A drone's satellite antenna stands on a short mast above one of the hull's plastic arm stubs, and this is the upper half of the clamp that holds it there. The stub is oval and tapers: 92 × 62 mm at 22 mm inboard of the clamp's middle, 82 × 58 mm at 8 mm outboard. The lower half offers two M4 threads, 52.5 mm either side of the stub's axis. The mast has a 15.95 mm spigot, 12 mm long, below a 22 mm foot that rests 45 mm above that axis; its lead runs down through it into the stub, and a tapped M3 hole in the spigot's side, 4.5 mm below the foot, fixes its heading. Antenna and mast weigh about 0.2 kg and see some 5 g on landing. 120 a year.

The load is small, about 10 N, but the antenna's heading must come back exactly after each refit. So I want a seat that fits the stub and a reamed bore for the mast, both cut in one rigid piece. Milled 6061 does this at 120 a year without a mould.

The underside follows the stub's tapered oval over 22 mm, spreading the grip on the plastic. The half stops 0.75 mm above the stub's axis, so the screws close on the stub before the halves meet. Ears reach out to 57.5 mm, with 4.5 mm holes for the M4 screws.

In the middle a boss, 24 mm across the stub, rises to 45 mm as the foot's seat. Its 16 mm bore goes right through, so the lead passes into the stub. A countersunk M3 hole in the boss's side, 4.5 mm below the top, lines up with the spigot's thread: one screw sets the heading and locks the mast.

CAD program (build123d, mm):

```python
"""Clamp top."""

import functools
from build123d import *

CLEAR, SINK_D = {3: 3.4, 4: 4.5, 5: 5.5}, 6.7  # clearance holes, and the countersink for M3
STUB = [(130, 57, 33), (190, 53, 33), (250, 46, 31), (280, 41, 29), (310, 34, 27), (341, 23.5, 23.5)]  # radius, half width, half height
STUB_END = 361
STUB_SPARE = 18
MAST_R, CLAMP_W, CLAMP_OVAL, CLAMP_EAR, CLAMP_EAR_H, CLAMP_GAP, CLAMP_SCREW_Y = 272, 22, (48, 35), 57.5, 8, 1.5, 52.5
MAST_Z = 45
MAST_BOSS_W = 24
MAST_SEAT = 16
MAST_SCREW_Z = 40.5


@functools.cache
def stub_body(inset):
    """One stub along +x with its closed end, or with inset the room inside it."""
    with BuildPart(mode=Mode.PRIVATE) as stub:
        for x, half_w, half_h in STUB:
            with BuildSketch(Plane.YZ.offset(x)):
                Ellipse(half_w - inset, half_h - inset)
        loft()
        extrude(stub.faces().sort_by(Axis.X)[-1], amount=STUB_END + STUB_SPARE - STUB[-1][0] - inset)
        fillet(stub.faces().sort_by(Axis.X)[-1].edges(), 8 - inset)
    return stub.part


MAST_SCREW = Location((0, -MAST_BOSS_W / 2, MAST_SCREW_Z), (90, 0, 0))


def clamp_outline(side):
    """Half of the clamp, seen along the stub: side 1 is the upper one."""
    with BuildSketch(mode=Mode.PRIVATE) as outline:
        Ellipse(*CLAMP_OVAL)
        RectangleRounded(2 * CLAMP_EAR, 2 * CLAMP_EAR_H, 1.5)
        if side > 0:
            Rectangle(MAST_BOSS_W, MAST_Z, align=(Align.CENTER, Align.MIN))
        split(bisect_by=Plane.XZ.offset(-side * CLAMP_GAP / 2), keep=Keep.BOTTOM if side > 0 else Keep.TOP)
        fillet([v for v in outline.vertices() if abs((v.X / CLAMP_OVAL[0]) ** 2 + (v.Y / CLAMP_OVAL[1]) ** 2 - 1) < 1e-3 and abs(v.X) > 1], 3.2)
    return outline.sketch


side = 1
screw_hole = CLEAR[4]

with BuildPart() as half:
    extrude(Plane.YZ * clamp_outline(side), amount=CLAMP_W / 2, both=True)
    with Locations((-MAST_R, 0)):
        add(stub_body(0), mode=Mode.SUBTRACT)
    with GridLocations(0, 2 * CLAMP_SCREW_Y, 1, 2):
        Hole(screw_hole / 2)
    if side > 0:
        Hole(MAST_SEAT / 2)
        with Locations(MAST_SCREW):
            CounterSinkHole(CLEAR[3] / 2, SINK_D / 2, MAST_SEAT / 2, 90)

result = half.part
```
